- Lifts one corner of a 54 g indoor toy quadcopter. It turns clockwise, seen from above.
- Datum: the motor's front face, z up along the shaft.
- Shaft: plain, 1.0 mm, ends at z 5. It has no thread or flat.
- Motor collar below: top at z 0.9.
- Three spokes below the blades: their tops lie at z 1.4 at radius 14 mm and about z 3.7 at radius 22.5 mm.
- Duct around it: bore 48 mm at its narrowest.
- Lift: 13.5 g in hover at about 26,000 rpm, 21 g at 32,500 rpm. The motor then gives 1.0 mN·m.
- It hits curtains, fingers and furniture, and a parent must be able to change it without tools.
- 100,000 a year.

A 45 mm diameter leaves at least 1.5 mm to the duct. Two blades give a light part, about 0.2 g, that a simple two-part mould can form.

Polypropylene bends in a strike where a stiffer plastic would chip. Measured along the shaft, the blade is 1.0 mm thick at the root and 0.7 mm at the tip, with 0.5 mm edges; square to its slope the root is 0.84 mm. Its pitch falls from 33° to 14° because the outer sections move faster. The chord is widest, 5.7 mm in plan, at about half the radius. The blades sit high on the hub and pass about 2 mm over the spokes at the tips.

The hub is 3.5 mm across. Its bore is 0.97 mm over the last 2.4 mm, so it grips the plain shaft by 0.03 mm. I estimate that 35 N pull it off, to be tested; the lift is only 0.2 N. Below the grip the bore widens as a lead-in. It is blind, so the shaft's end sets the height.

The model, in CadQuery:

```python
"""Propeller CW. The hub's underside lies on z = 0, 1 mm above the motor's front face.
MOTOR_Z and PROP_Z are heights above the aircraft's feet."""

import math
import cadquery as cq

DRAFT = 1  # on walls and bosses
ROTOR_D = 45
MOTOR_SHAFT = 1.0
MOTOR_SHAFT_L = 5
MOTOR_Z = 21  # front face of the can
PROP_Z, HUB_D, HUB_H = 22, 3.5, 6
PROP_GRIP, PROP_SEAT_L = 0.03, 2.4  # the least that the motor's maker asks; about 35 N pull it off for a spare
BLADE = [  # radius, leading edge, chord in plan, height of the leading edge, pitch angle, thickness along z
    (1.0, 0.9, 1.8, 5.2, 33, 1.0),
    (4.0, 1.6, 3.7, 5.3, 28, 0.95),
    (8.0, 2.3, 5.3, 5.4, 23, 0.9),
    (12.0, 2.5, 5.7, 5.45, 20, 0.85),
    (16.0, 2.2, 5.0, 5.5, 17, 0.8),
    (19.5, 1.5, 3.6, 5.45, 15, 0.75),
    (ROTOR_D / 2, 0.4, 1.2, 5.3, 14, 0.7)]
BLADE_EDGE, BLADE_CAMBER = 0.5, 0.04


def lean(height, degrees=DRAFT):
    """How far a drafted wall moves over that height."""
    return abs(height) * math.tan(math.radians(degrees))


def blade_line(row):
    """Leading edge, middle and trailing edge of a blade's mean line, across the blade."""
    _, lead, chord, high, pitch, _ = row
    drop = lean(chord, pitch)
    return (lead, high), (lead - chord / 2, high - drop / 2 + BLADE_CAMBER * chord), (lead - chord, high - drop)


def make_propeller_ccw():
    sections = []
    for row in BLADE:
        thick = (BLADE_EDGE, row[5], BLADE_EDGE)
        top, under = [[(y, z + way * t / 2) for (y, z), t in zip(blade_line(row), thick)] for way in (1, -1)]
        sections.append(
            cq.Workplane("YZ", origin=(row[0], 0, 0))
            .moveTo(*top[0])
            .threePointArc(top[1], top[2])
            .lineTo(*under[2])
            .threePointArc(under[1], under[0])
            .close()
            .val()
        )
    blade = cq.Workplane(obj=cq.Solid.makeLoft(sections))

    bore, deep = (MOTOR_SHAFT - PROP_GRIP) / 2, MOTOR_Z + MOTOR_SHAFT_L - PROP_Z
    hub = (
        cq.Workplane("YZ")
        .polyline([
            (0, deep), (bore, deep), (bore, deep - PROP_SEAT_L),
            (bore + 0.1, deep - PROP_SEAT_L - 0.2), (bore + 0.25, 0),
            (HUB_D / 2 - lean(deep), 0), (HUB_D / 2, deep), (HUB_D / 2, HUB_H),
            (0.5, HUB_H), (0.45, HUB_H - 0.5), (0, HUB_H - 0.5)])
        .close()
        .revolve(360, (0, 0, 0), (0, 1, 0))
        .faces(">Z").edges(cq.selectors.RadiusNthSelector(-1)).fillet(0.45)
    )
    return hub.union(blade).union(blade.rotate((0, 0, 0), (0, 0, 1), 180))


result = make_propeller_ccw().mirror("XZ")
```
